If a rubber damper tears, the camera under a drone must not fall. Four dampers carry it, and each gets one safety catch through its middle: 80,000 a year.

Datum is the middle of the upper metal ring, measured along the damper's axis. The damper buttons into that ring and into a lower one 16 mm below; both rings have 7.5 mm holes. It ends 3.7 mm above the datum and 19.7 mm below it. Its bore is 2.8 mm at the top and 4.2 mm or more below. A push-on washer for a 3 mm shaft, 9.7 mm outside, will sit on the upper end.

In normal flight the catch must leave the damper free to move by 3 mm. The camera and its mount weigh about 1 kg; take 3 g on a single catch. Outdoors, -20 to 50 °C.

A single catch may see 1 kg at 3 g, about 30 N. On a 3 mm pin that is only 4 MPa, so steel isn't needed. Glass-filled nylon is light, doesn't rust, and the head comes with the pin out of one mould, parted along the axis.

The pin goes in from below. Its head is 10 mm across, so it can't pass the 7.5 mm hole of the lower ring. It sits 3 mm below the damper's end, which is the free travel asked for. The damper's narrow upper bore grips the 3 mm shank, so the pin doesn't rattle, and the wider bore below leaves the rubber free.

The shank runs on to 13 mm above the datum, 9.3 mm past the damper's top, and its end is rounded to start the washer. The washer's grip on the nylon carries the same 30 N and needs a pull test.

CAD program (CadQuery, mm):

```python
"""Drop pin."""

import math
import cadquery as cq

DAMPER_L = 16
RING_T = 2.6
DAMPER_HEAD_T = 2.4
DROP_PIN_D, DROP_PIN_TOP, DROP_PIN_PLAY = 3, 13, 3  # a pin through each damper catches the gimbal after 3 mm


def rounded(before, corner, after, radius):
    """The start, middle and end of the arc that rounds a corner."""
    at = cq.Vector(*corner)
    a, b = (at - cq.Vector(*before)).normalized(), (cq.Vector(*after) - at).normalized()
    half = a.getAngle(b) / 2
    run = radius * math.tan(half)
    middle = at + (b - a).normalized() * (radius / math.cos(half) - radius)
    return [(p.x, p.y) for p in (at - a * run, middle, at + b * run)]


DAMPER_END = -RING_T / 2 - DAMPER_HEAD_T - DAMPER_L

r, head = DROP_PIN_D / 2, DAMPER_END - DROP_PIN_PLAY
top, shoulder, neck = (0, DROP_PIN_TOP), (r, DROP_PIN_TOP - 0.1), (r, head)
rim, foot, bottom = (5, head - 0.1), (5, head - 1.6), (0, head - 1.8)

shoulder_arc = rounded(top, shoulder, neck, 0.8)
neck_arc = rounded(shoulder, neck, rim, 0.6)
foot_arc = rounded(rim, foot, bottom, 0.8)

pin = (
    cq.Workplane("XZ")
    .moveTo(*top)
    .lineTo(*shoulder_arc[0])
    .threePointArc(*shoulder_arc[1:])
    .lineTo(*neck_arc[0])
    .threePointArc(*neck_arc[1:])
    .lineTo(*rim)
    .lineTo(*foot_arc[0])
    .threePointArc(*foot_arc[1:])
    .lineTo(*bottom)
    .close()
    .revolve(360, (0, 0, 0), (0, 1, 0))
)

result = pin
```
